At the front of a small children's loom, one piece ties the two side rails together and carries the fixed jaw of the warp clamp. Datum: the rails' front ends (y = 0), their undersides (z = 0) and the loom's centre line (x = 0).

- Rails: 19 mm square, R3 edges, centred at x = ±66.5. This piece sets their spacing.
- Fixed jaw: 152 mm long, underside at z = 25, from y = 31 to 50. Its 2.5 mm pilot holes, 14 mm deep, are at x = ±38, y = 40.5.
- Cloth hangs down just behind y = 50, so nothing may project there.
- Warp pull: 60 N rearward at z = 45.
- The underside may rest on a child's lap.

We need 3,000 a year.

A maple board 152 × 50 × 8 mm does this, with its grain running across the loom from rail to rail. A 2 mm rebate under each end cups the rail. The two shoulders stand 114 mm apart and set the spacing without measuring.

The pull tips the joint by 60 × (45 − 19) = 1.6 N·m. Shared by two glue faces 13 mm wide and 50 mm long, that is about 0.14 MPa. Two 1.2 × 20 mm brads at each end hold the plate while the glue sets. They pass through 6 mm of plate and stop 5 mm short of the rail's underside.

Two 3.8 mm holes, countersunk from below, take 3.5 × 20 mm screws, which reach 12 mm into the jaw. Their heads lie flush, so they do not press on the lap. The long edges are rounded to R1.5.

CAD program (CadQuery, mm):

```python
"""Front plate. Here z = 0 is the plate's underside, which lies 17 mm above the rails' undersides."""

import cadquery as cq

WIDTH = 152
RAIL, RAIL_R = 19, 3
RAIL_X = (WIDTH - RAIL) / 2
PLATE_W, PLATE_T, PLATE_R = 50, 8, 1.5
REBATE = 2  # under each end of a plate; its shoulders cup the rails' edges and set their spacing
BRAD_D = 1.2
BRAD_HEAD = 1.7
FRONT_BRADS = (17, 40)  # the second lies under the fixed jaw
BEAM_T = 19
BEAM_Y = PLATE_W - BEAM_T
SCREW_HEAD = 7
SCREW_X = 38
SCREW_Y = BEAM_Y + BEAM_T / 2
SCREW_HOLE = 3.8
SIDES = (-1, 1)


def cross_plate():
    """The board and its two rebates."""
    board = (
        cq.Workplane("XY")
        .box(WIDTH, PLATE_W, PLATE_T, centered=(True, False, False))
        .edges("|X")
        .fillet(PLATE_R)
    )
    rebates = (
        cq.Workplane("XZ")
        .center(0, REBATE - RAIL / 2)
        .rarray(WIDTH, 1, 2, 1)
        .rect(2 * RAIL, RAIL)
        .extrude(-PLATE_W)
        .edges("|Y")
        .fillet(RAIL_R)
    )
    return board.cut(rebates)


result = (
    cross_plate()
    .copyWorkplane(cq.Workplane("XY", origin=(0, 0, PLATE_T)))
    .pushPoints([(s * RAIL_X, y) for s in SIDES for y in FRONT_BRADS])
    .cskHole(BRAD_D, BRAD_HEAD, 90)
    # the screws enter from below
    .copyWorkplane(cq.Workplane("YX"))
    .pushPoints([(SCREW_Y, s * SCREW_X) for s in SIDES])
    .cskHole(SCREW_HOLE, SCREW_HEAD, 90)
)
```
